- Job: the threaded line terminal of an 80 A current transformer. A lug or bar with an 8.4 mm hole is bolted on its outer face.
- Datum: that outer face; depths go inward.
- Bolt: M8, reaching 17.1 mm deep with no lug fitted; 25 N m.
- Plastic sleeve round it: 16.1 mm bore, from 0.3 to 5 mm deep. The bolt's force must not reach it.
- Copper strap: outer face 5 mm deep, 2 mm thick, hole 12.1 mm. It carries the current on and takes the torque.
- Insulating cup: 12.2 mm bore, floor 19.5 mm deep, with a 0.4 mm radius in its corner. The bush rests on the floor and passes a 200 N push to it.
- Indoors, up to 120 °C. Yearly need: 120,000.

The piece is round, threaded and needed in large numbers, so it is turned, drilled, tapped and parted off from free-cutting brass bar in one cycle.

A 15.8 mm head, 5 mm long, fills the sleeve with 0.15 mm of play all round and stands 0.3 mm proud of it, so the lug presses on brass only. After its chamfers the contact ring runs from 8.8 to 15 mm, or 116 mm². At 25 N m the bolt pulls about 25 / (0.2 x 0.008) = 15.6 kN, which is 135 MPa on that ring.

The 12 mm stem goes through the strap, and the shoulder sits on it. Brazed at both, the joint sees 24 MPa from the torque. The stem runs on to the cup's floor, and its 0.4 mm chamfer clears the radius there. The M8 thread goes right through, so the tap runs out freely. The cup's floor closes the hole 19.5 mm deep; with no lug fitted the bolt ends 2.4 mm short of it, and a bolt longer by more than that would press on the floor.

CAD program (build123d, mm):

```python
"""Primary bush. z runs outward along its axis: the outer face is at z = 20.5, the stem's end at z = 1. FACE is the plastic case's, not the bush's."""

from build123d import *

FACE = 17.5
WALL = 2
INSIDE = FACE - WALL
BUSH_FACE, BUSH_D = 20.5, 15.8
STEM_D = 12
CHAMFER = 0.4
SEPARATOR_T = 2
BOLT_D = 8
UP = Align.CENTER, Align.CENTER, Align.MIN

with BuildPart() as bush:
    for diameter, start in (BUSH_D, INSIDE), (STEM_D, SEPARATOR_T / 2):
        with Locations((0, 0, start)):
            Cylinder(diameter / 2, BUSH_FACE - start, align=UP)
    chamfer(bush.edges().group_by(Axis.Z)[0], CHAMFER)
    Hole(BOLT_D / 2)  # tapped M8
    chamfer(bush.edges().group_by(Axis.Z)[-1], CHAMFER)

result = bush.part
```
